Behind the chest grille of a talking robot sits a 3 inch, 10 W loudspeaker on a flat steel baffle, 128 × 110 × 2 mm. We need the closed volume behind it, about half a litre, so that the cone's rear sound does not cancel the front.

Datum is the middle of the baffle's rear face. The speaker reaches 38 mm back from it and is 73 mm across at the baffle. Four nuts stand 1.5 mm proud at 42 mm from the middle, on the diagonals. The baffle has 3.4 mm holes at ±57 mm across and ±48 mm up, with moulded chest bosses in front of them. About 90 mm of depth is free. One 3 mm speaker lead must get out at the back, 30 mm above the middle.

The baffle carries the speaker's 420 g. The part is never seen. We need 1,500 a year.

A deep, plain cup with a flange is natural work for a mould, and ABS is stiff enough for a small speaker.

The cup is 100 × 100 mm at the mouth and 70 mm deep. With 2.5 mm walls it encloses about 94 × 94 × 67.5 mm, or 0.59 litre, of which the speaker takes up about 0.11. The speaker ends about 30 mm short of the floor, and the nuts lie well inside the walls.

The sides taper by 1° inside and out, so the wall stays even and the cup leaves the core. The 12 mm outer corners avoid thick spots. A 2.5 mm flange matches the baffle's outline and has its four 3.4 mm holes, so the same tapping screws clamp box and baffle to the chest bosses.

The lead leaves through a 4 mm hole in the floor, which leaves a small leak round it. The flange has no gasket groove, so buzz and leakage need a listening test.

CAD program (CadQuery, mm):

```python
"""Woofer box. The origin is the middle of the baffle's rear face; x runs across, +y up, and +z forward, out of the mouth."""

import math
import cadquery as cq

THIN = 2.5
DRAFT = math.tan(math.radians(1))
WOOFER_BOX = (100, 100, 70)
WOOFER_SCREWS = [(x, z) for x in (-57, 57) for z in (-48, 48)]


def oblong(w, h, r):
    return cq.Sketch().rect(w, h).vertices().fillet(r).reset()


w, h, deep = WOOFER_BOX


def cup(inset, z0, z1):
    sections = [
        oblong(w - 2 * (inset - z * DRAFT), h - 2 * (inset - z * DRAFT), 12 - inset).moved(cq.Location((0, 0, z)))
        for z in (z0, z1)
    ]
    return cq.Workplane("XY").placeSketch(*sections).loft()


flange = cq.Workplane("XY").placeSketch(oblong(w + 28, h + 10, 7)).extrude(-THIN)

box = (
    cup(0, -deep, 0)
    .union(flange)
    .cut(cup(THIN, THIN - deep, 1))
    .copyWorkplane(cq.Workplane("XY"))
    .pushPoints(WOOFER_SCREWS)
    .hole(3.4, THIN)
    .copyWorkplane(cq.Workplane("XY", origin=(0, 0, THIN - deep)))
    .pushPoints([(0, 30)])
    .hole(4, THIN)
)

result = box
```
